Under a spin coater's removable bowl, this part closes the deck against hands, spills and solvent vapour, with or without the bowl, and drains what reaches it; 150 a year. Depths are from the deck's top face: it fills a 198.5 mm opening in the 1.5 mm steel deck and centres a bowl of 195.4 mm outside diameter that reaches 34 mm down and has a 1.5 mm bend radius under its flange, while a foam ring of 56 to 72 mm diameter presses up against it at 38 mm, round a guard 56 mm across whose rim rises to 36 mm. Seen from above, anticlockwise from the right, a waste socket with a 27.9 mm neck meets its underside at radius 81 mm, 208° and 40.3 mm deep, and an overflow socket with a 16.9 mm neck at radius 86 mm, 120° and 40.5 mm, both with their tops leaning 3° outward.

The part must seal the deck permanently and still guide a loose bowl. I spin it from 1 mm stainless 304, which gives a round wall and a coned floor in one piece and welds into a steel deck.

- **Wall:** 196.4 mm inside leaves the bowl 0.5 mm a side; 198.4 mm outside fits the opening closely enough to weld.
- **Rim:** it stops 1 mm below the deck's face. At deck level the bend under the bowl's flange reaches radius 99.2 mm, so a flush rim at 98.2 mm would hold the bowl up.
- **Middle:** a 60 mm hole clears the guard by 2 mm a side and leaves 6 mm of floor on the foam. The floor is flat out to radius 38 mm, 2 mm beyond the foam.
- **Fall:** from there it drops 3° to the wall, so spills run out to the overflow. Both socket holes, 28 and 17 mm, are drilled square to this slope.

The model, in OpenSCAD:

```openscad
// Well. Welded into the deck, it shuts hands, spills and vapour out of the cabinet, with or without the bowl. Origin: the middle of its underside.

$fn = 180;

BOWL_T = 1.2;
FLOOR_FALL = 3;
FLOOR_SLOPE = tan(FLOOR_FALL);
RING_D = 192;
RING_GAP = 0.5;
REGISTER_R = RING_D / 2 + RING_GAP;
WELL_DEPTH = 37;
WELL_T = 1;
WELL_R = 2;
WELL_LAND_R = 38;
WELL_HOLE = 60;
// the well's bore centres the bowl; its rim stays under the bend of the bowl's flange
BOWL_PLAY = 0.5;
WELL_RIM_DROP = 1;
WELL_BORE = 2 * (REGISTER_R + BOWL_T + BOWL_PLAY);
WELL_FACE = [
    [WELL_BORE / 2, WELL_DEPTH + WELL_T - WELL_RIM_DROP],
    [WELL_BORE / 2, WELL_T - (WELL_BORE / 2 - WELL_LAND_R) * FLOOR_SLOPE],
    [WELL_LAND_R, WELL_T],
    [WELL_HOLE / 2, WELL_T]
];
WASTE_R = 81;
WASTE_ANGLE = 208;
SOCKET_HOLE = 28;
OVERFLOW_R = 86;
OVERFLOW_ANGLE = 120;
SUMP_HOLE = 17;
BEND_STEP = 8;  // degrees of a bend per facet


// Where a drain lies in a floor that falls from that land; its z axis is square to the floor.
module drain_place(r, angle, land_r, land_h) {
    rotate([0, 0, angle])
        translate([r, 0, land_h - (r - land_r) * FLOOR_SLOPE])
            rotate([0, FLOOR_FALL, 0])
                children();
}

// The unit normal on the left of the line from a to b.
function left(a, b) = let (d = (b - a) / norm(b - a)) [-d[1], d[0]];

// The signed angle from direction a to direction b.
function turn(a, b) = atan2(a[0] * b[1] - a[1] * b[0], a * b);

function turned(v, t) = [v[0] * cos(t) - v[1] * sin(t), v[0] * sin(t) + v[1] * cos(t)];

// The path with its bends, moved to the left by a distance within the sheet.
function bent(path, thickness, radius, distance) = let (last = len(path) - 1) [
    path[0] + distance * left(path[0], path[1]),
    for (k = [1 : last - 1])
        let (
            before = left(path[k - 1], path[k]),
            after = left(path[k], path[k + 1]),
            t = turn(before, after),
            h = t > 0 ? thickness + radius : -radius,
            centre = path[k] + h * (before + after) / (1 + before * after),
            steps = max(2, ceil(abs(t) / BEND_STEP))
        )
        for (i = [0 : steps])
            centre + (distance - h) * turned(before, t * i / steps),
    path[last] + distance * left(path[last - 1], path[last])
];

// The section of a bent sheet, which lies on the left of the path; radius is that inside each bend.
module folded(path, thickness, radius) {
    face = bent(path, thickness, radius, 0);
    back = bent(path, thickness, radius, thickness);
    polygon(concat(face, [for (i = [len(back) - 1 : -1 : 0]) back[i]]));
}

// A hole's cutter, from its place down into the piece.
module drill(d, depth) {
    translate([0, 0, -depth])
        cylinder(d = d, h = depth);
}

module well() {
    difference() {
        rotate_extrude()
            folded(WELL_FACE, WELL_T, WELL_R);

        drain_place(WASTE_R, WASTE_ANGLE, WELL_LAND_R, WELL_T)
            translate([0, 0, WELL_T])
                drill(SOCKET_HOLE, 3 * WELL_T);

        drain_place(OVERFLOW_R, OVERFLOW_ANGLE, WELL_LAND_R, WELL_T)
            translate([0, 0, WELL_T])
                drill(SUMP_HOLE, 3 * WELL_T);
    }
}

well();
```
